- A jet pump under a rescue buoy draws water through a screwed-on grille. Air must not leak in between the grille's rim and the duct above it.
- Datum: the grille's centre, on its flat top.
- Grille: 122 x 80 mm outside, with a rim 3 mm wide all round.
- It goes up to the duct from below, seal and all, through an opening of about 122.7 x 80.7 mm in the pump's shell.
- The duct's underside lies 0.8 mm above the rim when the screws are tight.
- Four nut heads, 7.5 mm across, stand between grille and duct: 22 mm to either side, 52.5 mm ahead of the datum and 53.5 mm behind it. They must stay uncovered, since they set the gap.
- It stays on the grille when staff take that off to clear weed.
- Salt water and sand; 2,000 a year.

The gap is only 0.8 mm and the rim is a slender 3 mm, so a stiff gasket would bow it between the screws. Soft closed-cell foam closes the gap with little force, and lets no air through.

Foam 1.2 mm thick is squeezed by a third. That leaves something over for a rim or duct that isn't quite flat.

The ring's inside is 116 x 74 mm, level with the rim's inner edge, so no foam hangs into the slots. Outside it measures 122 x 80 mm, flush with the rim, which makes it 3 mm wide. The nearest nut head stays 0.75 mm clear.

Half a millimetre more on each side would forgive a slightly crooked fit, but such a ring is 0.15 mm too big on each side for the opening in the shell. Its edge would drag there whenever the grille comes off for weed, and could tear or peel. Flush with the rim, it has about 0.35 mm to spare on each side.

It is die-cut from sheet in one piece, without a joint that could leak, and glued to the grille with its edge in line with the rim's.

The part in build123d (millimetres):

```python
"""Grille seal. Between the grille's rim and the duct: it keeps the pump from drawing air out of the shell.
X runs aft, and Z up from the grille's flat top. The origin lies 97 mm ahead of the grille's centre."""

from build123d import *

GRILLE_FRONT = 36
GRILLE_REAR = 158
GRILLE_HALF = 40
GRILLE_BAR = 3
GRILLE_SEAL = 1.2


def plan_of(front, rear, left, right, radius=0.0):
    with BuildSketch() as plan:
        with Locations(((front + rear) / 2, (left + right) / 2)):
            Rectangle(rear - front, right - left)
        if radius:
            fillet(plan.vertices(), radius)
    return plan.sketch.face()


with BuildPart() as seal:
    with BuildSketch():
        add(plan_of(GRILLE_FRONT, GRILLE_REAR, -GRILLE_HALF, GRILLE_HALF, 3.75))  # flush with the rim, to pass the shell's opening
        add(plan_of(GRILLE_FRONT + GRILLE_BAR, GRILLE_REAR - GRILLE_BAR, GRILLE_BAR - GRILLE_HALF, GRILLE_HALF - GRILLE_BAR, 1.5), mode=Mode.SUBTRACT)
    extrude(amount=GRILLE_SEAL)

result = seal.part
```
